Background: a drone's motor stands on a flat plate over a thin-walled round arm. Two clamps, 122 mm apart, join plate and arm. Each clamp has an upper and a lower half, and one part should serve as both.

From the arm's axis:
- The arm is 30 mm across with a 0.6 mm wall, which must not be crushed.
- The plate's underside lies 18.5 mm above. It is 48 mm wide and has 3.3 mm holes at ±19 mm.
- M3 × 45 bolts pass through the plate, which is 3 mm thick, and both halves; their lock nuts are 4 mm high.
- On top, the arm has a 3.1 mm hole for a 3 × 6 mm dowel, which stops the motor from rolling round the arm.
- The rotor lifts up to 150 N, shared by both clamps.
- Exposed to spray.
- Quantity: 4,800 a year.

Each clamp carries only 75 N, so the bolts and the thin arm decide the shape. The half is a flat profile, milled from 6 mm 6061-T6 plate and drilled from its edge. Anodising guards it against spray.

It is 46 mm wide, just inside the plate. Across that width, 2.35 mm of metal is left on either side of each 3.3 mm bolt hole; along the arm it is 1.35 mm. Over the arm stands 3.5 mm of metal, which brings the top to 18.5 mm, against the plate.

The joint face is cut back 0.1 mm from the bore's centre. Two halves on a 30 mm arm thus start 0.2 mm apart. When the bolts have closed that gap, metal meets metal, and further tightening no longer squeezes the arm.

A 2.99 mm hole through the crown holds the dowel tight. The lower half has it too and leaves it empty, so there is only one part to make and stock.

CAD program (CadQuery, mm):

```python
"""Clamp half."""

import cadquery as cq


def both(*points):
    """Each point of the first quarter with its images in the other three."""
    return list(dict.fromkeys((i * x + 0, j * y + 0) for x, y in points for i in (1, -1) for j in (1, -1)))


CLEAR = {3: 3.3, 4: 4.3, 5: 5.3}  # clearance holes
DOWEL_D = 3
DOWEL_SEAT = DOWEL_D - 0.01
ARM_D = 30
CLAMP_W = 46
CLAMP_H = 18.5
CLAMP_T = 6
CLAMP_GAP = 0.1
CLAMP_BOLT_Y = 19

half = (
    cq.Workplane("XY", origin=(0, 0, CLAMP_GAP))
    .box(CLAMP_T, CLAMP_W, CLAMP_H - CLAMP_GAP, centered=(True, True, False))
    .cut(cq.Workplane("YZ").circle(ARM_D / 2).extrude(CLAMP_T, both=True))
)
half = (
    half.faces(">Z")
    .workplane(origin=(0, 0, 0))
    .pushPoints(both((0, CLAMP_BOLT_Y)))
    .hole(CLEAR[3])
)
# a dowel in each upper half keys the mount to the tube
half = half.faces(">Z").workplane(origin=(0, 0, 0)).hole(DOWEL_SEAT)

result = half
```
